This pulley turns a robot's forearm at the elbow: it runs on two 25 × 37 × 7 mm bearings and is driven by a 15 mm wide belt of the 5 mm HTD profile with up to 6 N m, at 30 teeth to suit the arm's ratio. With the lower bearing's underside as zero, the bearings lie at 0 to 7 and 11 to 18 mm, the belt at 3.5 to 18.5 mm, and the forearm's hub sits on top at 27.5 mm with a 37 mm spigot 3 mm long and six M4 screws on a 52 mm circle. The belt must be kept from climbing off either edge, the upper part turns in a 65 mm opening, and 300 robots are made annually.

Putting the bearings inside the toothed rim places the belt's pull, 6 N m / 23.9 mm = 250 N, between them and keeps the joint low. Thirty teeth give a 46.6 mm tip diameter. Below the 2.2 mm grooves, 2.6 mm of wall remains round the 37 mm seats. Both seats are cut in one holding, with a 4 mm land between them.

The upper flange is one piece with the pulley. It is 60 mm across and 8.5 mm thick, so it also holds the six M4 threads for the hub, whose spigot drops into the open end of the bearing bore.

A lower flange in the same piece would block the groove cutter. The rim therefore ends in a 41 mm seat, smaller than the groove floors, and a separate ring is bonded there once the teeth are milled. 6061-T6 keeps weight off the end of the upper arm.

CAD program (build123d, mm):

```python
"""Elbow pulley."""

import math
from build123d import *

def polar(radius, angles):
    return [(radius * math.cos(math.radians(a)), radius * math.sin(math.radians(a))) for a in angles]


def bolt_circle(diameter, count, start=0):
    return polar(diameter / 2, [start + k * 360 / count for k in range(count)])


BOND = 0.05  # room for adhesive
SEAT_PLAY = 0.02
LEAD_IN = 0.4
BEND = 10  # each link's angle from the line of travel
PIVOT_BEARING = (25, 37, 7)
LINK = 219
BELT_PITCH = 5
BELT_BACK = 1.17
BELT_LAND = 0.57
GROOVE_R, GROOVE_DEPTH, GROOVE_FLARE, TOOTH_TIP_R = 1.6, 2.2, 10, 0.5  # the pulleys' groove for an HTD 5M tooth of 3.05 x 2.06 with R0.43 roots
SHOULDER_TEETH = 60
ELBOW_TEETH = 30
UPPER_BELT_W = 15
UPPER_BELT_Z = 805
UPPER_IDLER = (125, 31)
ELBOW_RING_Z, ELBOW_FLANGE_Z = UPPER_BELT_Z - 0.5, UPPER_BELT_Z + UPPER_BELT_W + 0.5  # the upper belt runs between two flanges on the elbow pulley
ELBOW_RING_SEAT = 41
ROLLER_D = 34
ELBOW_BEARING_ZS = (801.5, 812.5)
ELBOW_HUB_Z = 829
ELBOW_HUB_D = 64
ELBOW_SCREWS = bolt_circle(52, 6, 30)
DOWN = (Align.CENTER, Align.CENTER, Align.MAX)


def top(points, z=0):
    return [Pos(x, y, z) for x, y in points]


def drill(places, diameter, depth):
    """Plain holes, and tapped ones at their major diameter."""
    with Locations(*places):
        Cylinder(diameter / 2, depth, align=DOWN, mode=Mode.SUBTRACT)


def pad(sketch, z0, z1, mode=Mode.ADD):
    extrude(Pos(0, 0, z0) * sketch, amount=z1 - z0, dir=(0, 0, 1), mode=mode)


def pocket(sketch, z0, z1):
    pad(sketch, z0, z1, Mode.SUBTRACT)


def discs(diameter, points=((0, 0),)):
    with BuildSketch() as outline:
        with Locations(*points):
            Circle(diameter / 2)
    return outline.sketch


def stepped(start, outside, inside=(), zero=0, edge=LEAD_IN):
    """Half section of a turned piece, from start upward in steps of (diameter, up to), with its corners chamfered. Heights count from zero."""
    def flank(rows):
        heights = [start, *(z for _, z in rows)]
        return [Vector(d / 2, z - zero) for (d, z1), z0 in zip(rows, heights) for z in (z0, z1)]

    ring = flank(outside) + flank(inside or [(0, outside[-1][1])])[::-1]
    points = []
    for before, here, after in zip(ring[-1:] + ring, ring, ring[1:] + ring[:1]):
        a, b = here - before, after - here
        broken = here.X > 0 and a.cross(b).Z > 0 and min(a.length, b.length) > 2.4 * edge > 0
        points += [here - a.normalized() * edge, here + b.normalized() * edge] if broken else [here]
    with BuildSketch(Plane.XZ) as section:
        Polygon(*points, align=None)
    return section.sketch


def turn(*steps, **sizes):
    revolve(stepped(*steps, **sizes), Axis.Z)


def loop(wheels, grow=0):
    """Tangents and arcs, anticlockwise round wheels (x, y, radius); one of negative radius presses from outside."""
    def touch(wheel, way):
        return Vector(wheel[0], wheel[1]) + Vector(math.sin(way), -math.cos(way)) * (wheel[2] + grow)

    pairs = list(zip(wheels, wheels[1:] + wheels[:1]))
    ways = [math.atan2(b[1] - a[1], b[0] - a[0]) + math.asin((a[2] - b[2]) / math.dist(a[:2], b[:2])) for a, b in pairs]
    edges = []
    for (a, b), way, onward in zip(pairs, ways, ways[1:] + ways[:1]):
        sweep_angle = (onward - way) % math.copysign(math.tau, b[2])
        edges.append(Edge.make_line(touch(a, way), touch(b, way)))
        edges.append(Edge.make_three_point_arc(touch(b, way), touch(b, way + sweep_angle / 2), touch(b, onward)))
    return edges


def pitch_radius(teeth):
    return teeth * BELT_PITCH / math.tau


def tip_diameter(teeth):
    return 2 * (pitch_radius(teeth) - BELT_LAND)


def outer_land(bearing):
    return round(bearing[1] - 0.3 * (bearing[1] - bearing[0]))


IDLER_PITCH_R = ROLLER_D / 2 + BELT_BACK  # the idler runs on the belt's back
UPPER_WHEELS = [(0, 0, pitch_radius(SHOULDER_TEETH)), (LINK, 0, pitch_radius(ELBOW_TEETH)), (*UPPER_IDLER, -IDLER_PITCH_R)]


def pulley_outline(teeth):
    """Each groove has a round floor, flared flanks and rounded tips; the first lies on x."""
    tip = tip_diameter(teeth) / 2
    with BuildSketch() as form:
        with BuildLine():
            floor = CenterArc((0, 0), GROOVE_R, 90 + GROOVE_FLARE, 180 - 2 * GROOVE_FLARE)
            upper, lower = PolarLine(floor @ 0, GROOVE_DEPTH, GROOVE_FLARE), PolarLine(floor @ 1, GROOVE_DEPTH, -GROOVE_FLARE)
            Line(upper @ 1, lower @ 1)
        make_face()
    with BuildSketch() as outline:
        Circle(tip)
        with PolarLocations(tip - GROOVE_DEPTH + GROOVE_R, teeth):
            add(form.sketch, mode=Mode.SUBTRACT)
        fillet([v for v in outline.vertices() if math.hypot(v.X, v.Y) > tip - 0.01], TOOTH_TIP_R)
    return outline.sketch


def pulley_grooves(teeth, z0, z1, wheels, index, skew):
    """Grooves timed to the belt's teeth on wheel 0 or 1; skew is the link's angle from the pulley's own x."""
    run = loop(wheels)[0]
    start = math.degrees(math.atan2((run @ 0).Y, (run @ 0).X) - index * run.length / pitch_radius(teeth)) + skew
    pocket(discs(2 * pitch_radius(teeth)) - Rot(0, 0, start) * pulley_outline(teeth), z0, z1)


low, high = ELBOW_BEARING_ZS
_, outside, width = PIVOT_BEARING
with BuildPart() as pulley:
    turn(low, [(ELBOW_RING_SEAT - BOND, ELBOW_RING_Z), (tip_diameter(ELBOW_TEETH), ELBOW_FLANGE_Z), (ELBOW_HUB_D - 4, ELBOW_HUB_Z)],
         [(outside + SEAT_PLAY, low + width), (outer_land(PIVOT_BEARING), high), (outside + SEAT_PLAY, ELBOW_HUB_Z)], low)
    pulley_grooves(ELBOW_TEETH, ELBOW_RING_Z - low, ELBOW_FLANGE_Z - low, UPPER_WHEELS, 1, -2 * BEND)
    drill(top(ELBOW_SCREWS, ELBOW_HUB_Z - low), 4, ELBOW_HUB_Z - ELBOW_FLANGE_Z)

result = pulley.part
```
